A welding robot's 66 mm hose conduit leaves the turret beside an upright iron cheek and needs a bracket there, 400 a year. The datum is the middle between two M12 threads, 76 apart and level, on a pad that stands 30 proud of the cheek. Behind the datum the cheek's lower edge lies 36 below it; from 18 behind, after a corner rounded by 20, the edge slopes down to 131 below at 30 ahead. The first conduit clamp has two M6 screws 102 apart, one above the other: its middle is 101 below the datum and 40 inboard of the pad's face, and the conduit runs level and square to the cheek, with its axis 79 behind the datum. A separate strip, held against the bracket's back by four M8 at 48 and 107 forward and 38 and 92 below, carries a second clamp 308 forward and 63 below, and each clamp may see about 100 N in any direction.

The two clamps face different ways, so one laser-cut plate with one square bend does the job. The bent flange faces rearward and passes under the cheek: its top edge is 40 below the datum, and the cheek ends at 36 there, though its rounded corner comes within about 2.6 of the flange. Its outer face is 31 behind the datum, and the clamp's own height of 48 puts the conduit at 79. The M6 threads are cut straight into the flange.

The front leg takes the strip with four clear holes. It hangs from the bolted band by a neck only 32 wide. With 100 N sideways on the far clamp, about 260 forward of the neck, that neck is twisted by 26 N m. In S235 plate 7.94 thick this gives about 46 MPa of shear, which leaves room for knocks. Outer corners are rounded, and the finished piece is powder coated.

The part in CadQuery (millimetres):

```python
"""Turret hose plate. The origin is the datum on the pad's face; x points forward, y up, and z out of the pad, away from the cheek."""

import math
import cadquery as cq

K_FACTOR = 0.43


def bend_radius(t):
    return math.ceil(1.3 * t)


def allowance(t, angle=90):
    return math.radians(abs(angle)) * (bend_radius(t) + K_FACTOR * t)


CLAMP_HOLES = [(0, 51), (0, -51)]
BLOCK_HOLES = [(-38, 0), (38, 0)]
STRIP_HOLES = [(u, v) for v in (-38, -92) for u in (48, 107)]
HEAVY = 7.94

FLANGE_X = -31  # the flange's outside face
INNER = bend_radius(HEAVY)
OUTER = INNER + HEAVY
BEND_X = FLANGE_X + OUTER  # where the bend leaves the flat plate
BEND_LINE_Z = -INNER + allowance(HEAVY) / 2  # flat distances from the bend line run down from here
FLANGE_END = BEND_LINE_Z - 62
CLAMP_Z = BEND_LINE_Z - 40

# the flat plate
outline = [
    (-61, 17), (-61, -19), (-10, -25), (-10, -40), (BEND_X, -40), (BEND_X, -162), (7, -162),
    (7, -22), (33, -22), (33, -111), (125, -111), (125, -19), (65, -19), (65, 17),
]
plate = cq.Workplane("XY").polyline(outline).close().extrude(HEAVY)
plate = plate.edges("|Z").edges(">Y").fillet(5)
plate = plate.edges("|Z").edges(cq.selectors.BoxSelector((-62, -26, -1), (-9, -18, 9))).fillet(3)
plate = plate.edges("|Z").edges(cq.selectors.BoxSelector((0, -163, -1), (126, -18, 9))).fillet(4)
plate = (
    plate.faces(">Z").workplane(origin=(0, 0, HEAVY))
    .pushPoints(BLOCK_HOLES).hole(13.5)
    .pushPoints(STRIP_HOLES).hole(9)
)

# the bend and its flange
c = math.sqrt(0.5)
flange = (
    cq.Workplane("XZ", origin=(0, -40, 0))
    .moveTo(BEND_X, HEAVY)
    .threePointArc((BEND_X - OUTER * c, -INNER + OUTER * c), (FLANGE_X, -INNER))
    .lineTo(FLANGE_X, FLANGE_END)
    .lineTo(FLANGE_X + HEAVY, FLANGE_END)
    .lineTo(FLANGE_X + HEAVY, -INNER)
    .threePointArc((BEND_X - INNER * c, -INNER + INNER * c), (BEND_X, 0))
    .close()
    .extrude(122)
    .edges("|X").edges("<Z").fillet(4)
)

# the two tapped holes of a conduit clamp
clamp = cq.Plane(origin=(FLANGE_X, -101, CLAMP_Z), xDir=(0, 0, 1), normal=(-1, 0, 0))
flange = flange.copyWorkplane(cq.Workplane(clamp)).pushPoints(CLAMP_HOLES).hole(6)

result = plate.union(flange)
```
